A squat rack's two side frames slide together and apart on a telescopic bar. This is its outer half. Datum: the middle of the left frame's brace; distances run to the right.

- The frames' middles stand 675 to 1,095 mm apart. At the narrowest, the first piece of the right frame in the bar's way begins at 640 mm.
- The inner bar, 70 × 30 mm, ends at 452 mm at the widest setting. The overlap must be at least 150 mm.
- A nylon sleeve, 168 mm long, sits in the mouth behind a 2 mm collar. It fits a bore of at least 74.8 × 35.1 mm and snaps in by two 11.7 mm nubs, above and below, 15 mm inside the mouth. A slit along its rear, 10 mm wide, takes the bead of the tube's weld seam.
- A lock's threaded boss, with a 22 mm spigot, is welded on top at 560 mm. Tightening pulls it up with 1.2 kN.
- A bracket 120 × 87 mm, centred on the datum, is welded to the front side.
- A 3 mm end plate closes the left end, welded to the bar and the bracket.
- A sideways push bends the bar with 169 Nm.
- 10,000 a year.

The sleeve's bore points to stock 80 × 40 × 2 tube. The bar runs from 37 mm left of the datum to 623 mm, 660 mm in all. That gives 171 mm of overlap at the widest setting, and with the sleeve's collar still leaves 15 mm at the narrowest.

The lock decides the steel. Taking the 76 mm wide top wall as a strip with fixed ends, 1.2 kN gives 1,200 × 76 / 8 = 11.4 Nm on 51 mm³, or 225 MPa. That is too close to S235's yield, so the tube is S355. Bending from the sideways push reaches only about 34 MPa at the boss hole.

The tube is sawn, with the left end mitred by 20 degrees so that the long side backs the bracket. A 22.25 mm hole takes the boss's spigot and locates it for welding. Two 12 mm holes take the nubs. The tube's weld seam goes to the rear narrow side.

CAD program (CadQuery, mm):

```python
"""Outer crossbar. x = 0 is the left tip of its long front side, 37 mm left of the brace's middle; the front faces -Y."""

import cadquery as cq

WALL = 2
TUBE_R = 4  # stock tube has round corners
FRAME_W = 80
FRAME_H = 40
WELD_FIT = 0.25
OUTER_L = 660
BAR_END, BAR_MITRE = 37, 20  # length past the brace's middle; angle of the left end
KNOB_X = 560
NUB_X = 15
NUB_HOLE = 12
SPIGOT_D = 22
BOSS_HOLE = SPIGOT_D + WELD_FIT
BOSS_X = KNOB_X + BAR_END
SPARE = 20  # extra stock, sawn off with the mitre


def tube(length, w, h, wall=WALL, radius=TUBE_R):
    outer = cq.Workplane("YZ").rect(w, h).extrude(length).edges("|X").fillet(radius)
    bore = (
        cq.Workplane("YZ")
        .rect(w - 2 * wall, h - 2 * wall)
        .extrude(length)
        .edges("|X")
        .fillet(radius - wall)
    )
    return outer.cut(bore)


mitre = (
    cq.Workplane("XY")
    .center(-FRAME_W / 2, -FRAME_W / 2)
    .rect(FRAME_W, 3 * FRAME_W)
    .extrude(FRAME_H, both=True)
    .rotate((0, -FRAME_W / 2, 0), (0, -FRAME_W / 2, 1), -BAR_MITRE)
)
boss_hole = cq.Workplane("XY").center(BOSS_X, 0).circle(BOSS_HOLE / 2).extrude(FRAME_H)
nub_hole = (
    cq.Workplane("XY")
    .center(OUTER_L - NUB_X, 0)
    .circle(NUB_HOLE / 2)
    .extrude(FRAME_H, both=True)
)

result = (
    tube(OUTER_L + SPARE, FRAME_W, FRAME_H)
    .translate((-SPARE, 0, 0))
    .cut(mitre)
    .cut(boss_hole)
    .cut(nub_hole)
)
```
